- The thumb piece of the power switch, in the underside of a toy quadcopter.
- Datum: the face of the slide switch that its lever comes out of; z outward.
- Lever: 2.0 mm along its travel, 1.5 mm across, 4 mm high; travel 2 mm.
- The body's floor lies from z 1.3 to 2.3. Its slot is 6.6 mm along the travel and 4.0 mm across. Behind it is a pocket, 6.7 x 6.4 mm.
- The cap goes on the lever before the switch is laid into the body.
- It must be easy to slide with a thumb, and must not fall out if it works loose from the lever.
- Load: a 10 N thumb push.
- 100,000 a year.

The slot, less the 2 mm of travel, leaves 4.6 x 4.0 mm for a knob. This one is 3.9 x 3.4 mm at its top and drafted, so it slides without rubbing. It ends at z 5.2, which puts 2.9 mm outside the floor for a thumb, and two shallow grooves across the top give grip.

Since the cap goes in from behind, wings can hold it captive. They are 6 mm across and 1 mm thick, wider than the 4 mm slot, and sit in the 1.3 mm between switch and floor.

The socket is 1.96 x 1.46 mm, 0.04 mm tight on the lever each way, so the cap is pushed on and stays without glue. Its end meets the lever's tip, which takes the thumb's push.

ABS is stiff enough to hold that light press fit. The cap has no undercut, so a plain two-part injection mould makes it.

The model, in build123d:

```python
"""Switch cap. Pushed on the lever; its wings keep it captive behind the belly. Here z = 0 is the back of the switch, 4.5 mm behind the brief's datum"""

import math
from build123d import *

WALL = 1.0
DRAFT = 0.75
SWITCH = (8.6, 4.4, 4.5)
SWITCH_LEVER = (2, 1.5, 4)
KNOB = (3.9, 3.4)
KNOB_WINGS = 6
CUT = Mode.SUBTRACT


def tan(degrees):
    return math.tan(math.radians(degrees))


class Rib(BasePartObject):
    """A drafted block, x by y at the height tip and widening toward the height root."""

    def __init__(self, x, y, tip, root, draft=DRAFT, radius=0, mode=Mode.ADD):
        grow = abs(root - tip) * tan(draft)
        wide = Face.make_rect(x + 2 * grow, y + 2 * grow, Plane((0, 0, root), (1, 0, 0), (0, 0, tip - root)))
        if radius:
            wide = wide.fillet_2d(radius + grow, wide.vertices())
        way = Vector(0, 0, tip - root)
        super().__init__(Solid.extrude_taper(wide, way, draft) if draft else Solid.extrude(wide, way), mode=mode)


low, tip = SWITCH[2] + 0.15, SWITCH[2] + SWITCH_LEVER[2]
with BuildPart() as cap:
    Rib(*KNOB, tip + 1.2, low, 0.55, 0.4)
    Rib(KNOB[0] + 0.12, KNOB_WINGS, low + WALL, low, radius=0.5)
    with Locations((0, 0, tip + 1.5)), GridLocations(1.5, 0, 2, 1):
        Cylinder(0.5, 5, rotation=(90, 0, 0), mode=CUT)
    Rib(SWITCH_LEVER[0] - 0.04, SWITCH_LEVER[1] - 0.04, tip, low, 0, mode=CUT)

result = cap.part
```
